Hoses from the plant must meet the two cooling hoses of a reactor's swinging lid at a fixed point between the rear columns of its frame, whose facing sides are 370 mm apart. Supply and return lie 100 mm to either side of the middle; the lid's hoses arrive from above, leaning 15° to the rear, the plant's leave in line below, and all four have G1/2 male ends that need 16 mm of thread. The return also takes a flow switch from the vessel's side, with an R1/4 thread and a 7 mm probe that reaches 25 mm in, the water is at 3 bar with safety valves set to 4.5 bar, and six of these junctions are needed a year.

Two straight passages and a support between the columns can be one piece: a square bar, 370 mm long, that is welded in at both ends. It is sawn from stock and drilled in a jig, with no pipework to make up. 304L stands the water without paint inside the ways.

Each passage is a 14 mm hole straight through, tapped G1/2 from both faces. The holes are square to the bar, which is simply welded in turned by 15° to meet the lid's hoses.

The 50 mm section comes from the flow switch. Two threads of 16 mm leave 18 mm between them, and the G1/4 port, 13.2 mm across, passes through that room with 2.4 mm of metal on either side. In a 40 mm bar only 8 mm would be left, and the threads would cut into each other. The 50 mm also puts the tip of the probe on the passage's axis, 25 mm in, by way of a 9 mm hole.

The model, in FreeCAD:

```python
"""Water crossbar. The plant's hoses meet those of the lid here.

z runs along the bar, from 0 at the end next to the return; the lid's hoses come in on the +y face, and -x looks to the vessel."""

import FreeCAD as App
import Part
from FreeCAD import Vector

LUG_X = 255
G14 = 13.16
G12 = 20.96
COLUMN = 140
PORT_DEEP = 16
SHAFT_WAY = 9
HEAD_WAY = 14
CROSSBAR = 50
LOOP_X = 100
RUNG_L = 2 * LUG_X - COLUMN


def pin(d, at, along, long):
    """A round boss, or the room of a hole."""
    return Part.makeCylinder(d / 2, long, at, along)


def port(at, along, thread, bore, deep):
    """The room of a tapped port, and of the way that is drilled on from it."""
    return [pin(thread, at, along, PORT_DEEP), pin(bore, at, along, deep)]


CROSSBAR_WAYS = [(Vector(0, face * CROSSBAR / 2, RUNG_L / 2 + side * LOOP_X), Vector(0, -face, 0), G12, HEAD_WAY, CROSSBAR / 2 + 1) for face in (1, -1) for side in (1, -1)]
FLOW_PORTS = [(Vector(-CROSSBAR / 2, 0, RUNG_L / 2 + side * LOOP_X), Vector(1, 0, 0), G14, SHAFT_WAY, CROSSBAR / 2) for side in (-1, 1)]  # only the first is drilled in this bar, into the lid's return
wide = CROSSBAR
tall = CROSSBAR
long = RUNG_L
ways = CROSSBAR_WAYS + FLOW_PORTS[:1]

block = Part.makeBox(wide, tall, long, Vector(-wide / 2, -tall / 2, 0))
for way in ways:
    block = block.cut(port(*way))

result = block
Part.show(result)
```
